Design the operator's front for a machine header. It fills an opening 690 wide and 330 high between aluminium profiles, its face 3 mm behind theirs. The rails above and below have screw slots 15 mm behind the frame's front. They are screwed to this front on the bench, slide down the posts' slots with it, and are fixed to the posts last.

From the opening's centre, a 2.3 kg monitor needs a cut-out of 372 × 238 at (-146, 11), and a 1.0 kg touch panel one of 260 × 202 at (202, 17). Four 22 mm push buttons and a 22 mm emergency stop with a 40 mm head need 22.3 mm holes at y -131: the buttons at x -303, -250, 202 and 296, the emergency stop at x 108. Both screens clamp on from behind. Hands press on it all day; 40 a year.

Screens and buttons take up most of the face, so its edges have to supply the stiffness. Beside the monitor only 12.5 mm of sheet is left.

I fold a 25 mm flange back along all four sides of a 1.5 mm DC01 sheet. The flanges stiffen those narrow strips, and the upper and lower ones also carry the fixings: two 5.5 mm holes each, at x ±200 and 12 mm behind the face, in line with the rails' slots. No screw shows from the front.

The tray is 689 mm wide, which leaves 0.5 mm at each post. It is the full 330 mm high, with no play, as the rails are drawn up against it before they are fixed to the posts. Its corners stay open, so it folds without welding. All openings are cut by laser in the flat, which suits 40 a year, and the piece is then powder coated.

The model, in build123d:

```python
"""Fascia."""

from functools import cache
from build123d import *

CLEAR = {3: 3.4, 4: 4.5, 5: 5.5, 6: 6.6, 8: 9, 10: 11, 12: 13}  # ISO 273
SHEET = 1.5
WIDTH = 750
TABLE_TOP = 800
BAR = 30
POST_H, HEADER_Z = 810, 1235
ROOF_Z = TABLE_TOP + POST_H
CROWN_Z = ROOF_Z - BAR / 2
OPEN_W = WIDTH - 2 * BAR
FASCIA_H, FASCIA_Z = CROWN_Z - HEADER_Z - BAR, (CROWN_Z + HEADER_Z) / 2
FASCIA_SET, FASCIA_FLANGE, FASCIA_SCREW_X = 3, 25, 200
SCREENS = {  # x, z, bezel, cut-out, glass, glass off centre, proud, deep, clamps from the middle
    "Monitor": (-146, 1426, (384, 250), (372, 238), (350, 208), 8, 10, 40, 70),
    "Touch panel": (202, 1432, (271, 213), (260, 202), (224, 132), 2, 6, 32, 45)}
BUTTON_Z, BUTTON_HOLE = 1284, 22.3  # IEC 60947-5-1, 22 mm
GREEN_X, STOP_X, RUN_X, RED_X = (-303, -250), 108, 202, 296
UP = (0, 0, 1)
BOTH = (-1, 1)
HIGH = (Align.CENTER, Align.CENTER, Align.MAX)
CUT = Mode.SUBTRACT


def facing(point, way=UP):
    return Location(Plane(origin=point, z_dir=way))


def drill(d, depth, places):
    """Holes that go into the work from each place."""
    with Locations(*places):
        Cylinder(d / 2, depth, align=HIGH, mode=CUT)


def strip_section(points, t, plane):
    """Sheet of thickness t along a middle line, bent at an inside radius of t."""
    with BuildSketch(plane) as sketch:
        with BuildLine():
            FilletPolyline(*points, radius=1.5 * t)
        trace(line_width=t)
    return sketch.sketch


def tray(width, height, deep):
    """A panel with its face on z = 0 and four flanges folded back."""
    t, flat_w, flat_h = SHEET, width - 4 * SHEET, height - 4 * SHEET
    for plane, across, along in ((Plane.XZ, width, flat_h), (Plane.YZ, height, flat_w)):
        edge = (across - t) / 2
        extrude(strip_section([(-edge, -deep), (-edge, -t / 2), (edge, -t / 2), (edge, -deep)], t, plane), amount=along / 2, both=True)


FASCIA_HOLES = [facing((i * FASCIA_SCREW_X, j * (FASCIA_H / 2 - SHEET), FASCIA_SET - BAR / 2), (0, -j, 0)) for j in BOTH for i in BOTH]


@cache
def make_fascia():
    with BuildPart() as fascia:
        tray(OPEN_W - 1, FASCIA_H, FASCIA_FLANGE)
        with BuildSketch():
            for x, z, _, cut_out, *_ in SCREENS.values():
                with Locations((x, z - FASCIA_Z)):
                    Rectangle(*cut_out)
            with Locations(*[(x, BUTTON_Z - FASCIA_Z) for x in (*GREEN_X, STOP_X, RUN_X, RED_X)]):
                Circle(BUTTON_HOLE / 2)
        extrude(amount=-SHEET, mode=CUT)
        drill(CLEAR[5], SHEET, FASCIA_HOLES)
    return fascia.part


result = make_fascia()
```
